Inside the left wall of a teleprinter's cover, a shelf 235 mm above the table carries three electrical parts that are reached from above through the open rear lid. They are a toggle switch with a 12 mm threaded neck and a body 29 x 17.5 mm, a tubular resistor 9 mm in diameter hung on an M4 screw, and a plug receptacle with an 18 x 12 mm cut-out, a 40 x 16 mm flange and two M3 screws 30 mm apart. The wall is flat steel from 233 mm height upward, and the typing unit leaves 44 mm of room beside it. Plugging in presses down with about 30 N. One goes in each of 1,200 machines a year, all used indoors.

The three parts sit in one row along the wall, so the shelf can stay narrow: 96 mm long and 23 mm deep, about half the room there is.

It is a plain angle of DC01, 1.21 mm, laser cut with all its holes and bent once. A 15 mm leg stands up against the wall for spot welds. The shelf is tumbled, then painted with the cover, and its free corners have 3 mm radii.

All holes lie on a line 12.8 mm from the wall. The receptacle's 16 mm flange then clears the upright leg by 3.6 mm. Along the shelf the switch sits at 17 mm, the resistor at 41 mm and the receptacle at 74 mm, so bodies and flange do not touch.

Plugging in bends the shelf at its fold. If only 40 mm of length carries it, the stress is 30 x 11.6 / 9.8 = 36 MPa.

CAD program (CadQuery, mm):

```python
"""Switch shelf."""

import cadquery as cq

T = 1.21  # panels and brackets, 18 gauge
M3_CLEAR = 3.4
M4_CLEAR = 4.5
SHELF_L = 96
SHELF_W = 23
SHELF_X = 12.8
SWITCH_Y = 17
RESISTOR_Y = 41
RECEPTACLE_Y = 74
RECEPTACLE_CUT, RECEPTACLE_PITCH = (12, 18), 30
ROUND_CUT = 12.2

shelf = (
    cq.Workplane("XZ")
    .moveTo(0, 15)
    .lineTo(0, 2 * T)
    .tangentArcPoint((2 * T, 0), relative=False)
    .lineTo(SHELF_W, 0)
    .lineTo(SHELF_W, T)
    .lineTo(2 * T, T)
    .tangentArcPoint((T, 2 * T), relative=False)
    .lineTo(T, 15)
    .close()
    .extrude(-SHELF_L)
    .edges("|Z and >X")
    .fillet(3)
)

cutouts = (
    cq.Workplane("XY")
    .moveTo(SHELF_X, SWITCH_Y)
    .circle(ROUND_CUT / 2)
    .moveTo(SHELF_X, RECEPTACLE_Y)
    .rect(*RECEPTACLE_CUT)
    .pushPoints([(SHELF_X, RECEPTACLE_Y + s * RECEPTACLE_PITCH / 2) for s in (-1, 1)])
    .circle(M3_CLEAR / 2)
    .moveTo(SHELF_X, RESISTOR_Y)
    .circle(M4_CLEAR / 2)
    .extrude(T)
)

result = shelf.cut(cutouts)
```
